- This part steadies a 28 g free-flying toy airplane in pitch.
- Datum: front end of its seat on the body, on the centreline.
- The seat is flat, 54 mm long, and narrows from about 18 to 12 mm. It already sets the angle. Behind it a tail cap lies just below seat level, so the part may overhang.
- The wing has 347 cm² and an 80 mm chord. Its quarter-chord line is 194 mm ahead of the datum.
- A fin of 2 mm sheet stands on the centreline. Its tab, 24 mm long, passes down through this part into the body, centred 30 mm behind the datum.
- Flies at up to 6.5 m/s and bumps into walls.
- Weight here shifts the balance point back.
- 100,000 needed each year.

For steady flight without a pilot I want a tail volume coefficient of about 0.75. A span of 184 mm, with a chord of 47 mm at the tips and about 60 mm at its widest, gives 99 cm². Its quarter chord is 213 mm behind the wing's: 99 × 213 / (347 × 80) ≈ 0.76.

The seat sets the angle, so the part can be flat. I die-cut it from 2 mm polystyrene foam sheet of 50 kg/m³. It weighs 9,900 × 2 × 0.00005 ≈ 1 g, which matters this far behind the balance point.

The fin's slot is 24 × 2 mm, the size of the tab, so the fin stands upright while the glue sets. The rear edge has a shallow V notch at the middle, which leaves 6 mm of foam behind the slot. The tips are rounded to 7 mm.

The part in CadQuery (millimetres):

```python
"""Tailplane. x points forward and z up; the brief's datum is at x = -275, y = 0, z = 0, on the underside."""

import cadquery as cq

SHEET = 2
TAIL_LE = -275
TAIL_HALF = 92
NOTCH_X = -323
TAILPLANE = [(TAIL_LE, 0), (-286, TAIL_HALF), (-333, TAIL_HALF), (-338, 20), (NOTCH_X, 0)]
TAB_X = -305
TAB_LENGTH = 24

tailplane = (
    cq.Workplane("XY")
    .polyline(TAILPLANE + [(x, -y) for x, y in TAILPLANE[-2:0:-1]])
    .close()
    .extrude(SHEET)
    .edges("|Z and (>Y or <Y)")
    .fillet(7)
)
tab_slot = cq.Workplane("XY").center(TAB_X, 0).rect(TAB_LENGTH, SHEET).extrude(SHEET)

result = tailplane.cut(tab_slot)
```
